A fan's electronics sit in a round housing closed by a flat cover, and this seal keeps dust and drips out of the joint (IP42). The datum is the housing's axis, with 0° at the cable.

- Housing: the sealing face runs from 46.4 to 49.75 mm radius, inside a raised rim. It widens into 12 mm bosses at 45 mm radius (45°, 135°, 225°, 315°) and 9.6 mm bosses at 46.7 mm radius (53°, 127°, 233°, 307°).
- Cover: pads 1 mm high bear on the bosses and set the joint's gap. They are 7.6 and 5 mm wide round the two screw sizes, joined in pairs, and run outward to the rim.
- Rubber grommet: it fills the joint at 0°, 31 mm wide at the cover and 30.3 mm at the housing.

The seal goes on after the cable is soldered, so it must pass over the cores. It may overhang the bosses inward by 2 mm. Air is at -25 to +60 °C. We need 20,000 a year.

The seal has to fill a 1 mm gap without carrying the screws' load, and it has to go on round a cable that is already connected. I cut it from 1.5 mm closed-cell EPDM foam. The pads stop the cover at 1 mm, so the foam is squeezed by a third.

It is an open ring. The 29.4 mm opening lets the cores through. It is narrower than the grommet, so each end presses 0.4 to 0.8 mm into the rubber and closes the joint there.

The ring lies between 46.4 and 49.55 mm radius, 0.2 mm inside the rim. At the screws the strip turns inward and passes behind the pads, 0.2 mm clear of them, so the screw holes lie outside the seal. The bosses offer only about 2 mm of face beside the pads. I keep the strip about 3 mm wide there, so that it doesn't tear in handling, and let it overhang by 1 mm.

CAD program (FreeCAD, mm):

```python
"""Gasket."""

from math import cos, radians, sin

import FreeCAD as App
import Part
from FreeCAD import Vector

MOUNT_R = 45
MOUNT_ANGLES = (45, 135, 225, 315)
COVER_SCREW_R = 46.7
COVER_SCREW_ANGLES = (53, 127, 233, 307)
NOTCH_X = 31
NOTCH_TIP = 8.5
NOTCH_KNEE = 44
NOTCH_HALF = 15
ROOM_R = 46.5
LAND_R = 49.75
MOUNT_BOSS_R = 6
COVER_BOSS_R = 4.8
GASKET_T = 1.5

Z = Vector(0, 0, 1)


def polar(r, angle, z=0):
    return Vector(r * cos(radians(angle)), r * sin(radians(angle)), z)


def outline(*corners):
    """A plate, as thick as the gasket, through corners."""
    wire = Part.makePolygon([*corners, corners[0]])
    return Part.Face(wire).extrude(Z * GASKET_T)


def slot(p, q, width):
    """A plate, as thick as the gasket, with round ends about p and q."""
    end = (q - p).normalize() * (width / 2)
    side = Z.cross(end)
    wire = Part.Wire([
        Part.LineSegment(p - side, q - side).toShape(),
        Part.Arc(q - side, q + end, q + side).toShape(),
        Part.LineSegment(q + side, p + side).toShape(),
        Part.Arc(p + side, p - end, p - side).toShape(),
    ])
    return Part.Face(wire).extrude(Z * GASKET_T)


MOUNT_SPOTS = [polar(MOUNT_R, a) for a in MOUNT_ANGLES]
COVER_SCREW_SPOTS = [polar(COVER_SCREW_R, a) for a in COVER_SCREW_ANGLES]


def notch_plan(more=0):
    """The grommet's notch in the cover."""
    side = [(NOTCH_X - more, NOTCH_TIP + 0.6 * more), (NOTCH_KNEE - 0.25 * more, NOTCH_HALF + more), (60, NOTCH_HALF + more)]
    notch = outline(*[Vector(x, -y, 0) for x, y in side], *[Vector(x, y, 0) for x, y in side[::-1]])
    # the upright edges at the tip and the knees
    corners = [
        e for e in notch.Edges
        if abs(e.CenterOfMass.z - GASKET_T / 2) < 0.01 and e.CenterOfMass.x < 59
    ]
    return notch.makeFillet(1, corners)


def screw_pads(more=0):
    """Round each pair of screws the cover bears on the housing, metal on metal"""
    pads = []
    for a, b in zip(MOUNT_SPOTS, COVER_SCREW_SPOTS):
        for p, width in ((a, 7.6), (b, 5)):
            pads.append(slot(p, p * 1.2, width + 2 * more))
        pads.append(slot(a, b, 4.6 + 2 * more))
        pads.append(outline(a, b, b * 1.2, a * 1.2))
    return pads


gasket = Part.makeCylinder(LAND_R, GASKET_T).cut(Part.makeCylinder(ROOM_R - 0.1, GASKET_T))
bosses = []
for spot_r, angles, r in ((MOUNT_R, MOUNT_ANGLES, MOUNT_BOSS_R), (COVER_SCREW_R, COVER_SCREW_ANGLES, COVER_BOSS_R)):
    boss = Part.makeCylinder(r + 1, GASKET_T, Vector(spot_r, 0, 0))
    bosses += [boss.rotated(Vector(0, 0, 0), Z, a) for a in angles]
gasket = gasket.multiFuse(bosses).removeSplitter()
gasket = gasket.common(Part.makeCylinder(LAND_R - 0.2, GASKET_T))
gasket = gasket.cut(screw_pads(0.2))  # it passes inside the screws
gasket = gasket.cut(notch_plan(-0.3))

result = gasket.removeSplitter()
Part.show(result)
```
